- Job: turns one of a bench vise's two lock screws by hand, without tools.
- Screw head: 14 mm across, with a 6.3 mm cross hole whose mouths are countersunk at 90 degrees to 9 mm.
- The rod slides in this hole and must stay captive.
- Obstacle: a flat wall stands 20 mm from the screw's axis. The long side can swing only half a turn; the rod is then slid across, and its short side must pass the wall.
- Load: 150 N at the end, for at least 10 N m about the screw, with no lasting bend.
- Dry workshop; 8,000 a year.

The hole allows only a 6 mm rod, and that decides the material. Slid fully across, the 80 mm rod reaches 72 mm from the screw's axis, so 150 N near its end gives about 10.7 N m. Beside the head the rod then carries 150 x 64 / 21.2 = 450 MPa. Mild steel would bend; 42CrMo4 wire, bought quenched and tempered to about 30 HRC, does not.

This wire is harder to upset, so the ends are small: 8 mm across and 2.5 mm long, including a cone behind. That is enough to stop at the 6.3 mm hole. The cones sink into the countersunk mouths, and the short side stands only about 1 mm out of the head, well clear of the wall.

The second end is upset after the rod is through the screw, and both are zinc plated together.

CAD program (CadQuery, mm):

```python
"""Lock handle. Its small upset ends sink into the mouths of the cross hole."""

import cadquery as cq

TOMMY_D = 6
TOMMY_L = 80
TOMMY_END_D = 8
TOMMY_END_L = 2.5


def turned(profile, radius=0):
    """A round piece about z from its half section (r, z); radius rounds the corners that lie off the axis."""
    section = cq.Sketch().polygon(profile + profile[:1])
    if radius:
        section = section.vertices("not <X").fillet(radius).reset()
    return cq.Workplane("XZ").placeSketch(section).revolve(360, (0, 0, 0), (0, 1, 0))


r, knob, end = TOMMY_D / 2, TOMMY_END_D / 2, TOMMY_L / 2
half = [(r, end - TOMMY_END_L), (knob, end - TOMMY_END_L + knob - r), (knob, end), (0, end)]

result = turned([(x, -z) for x, z in half[::-1]] + half, 0.8)
```
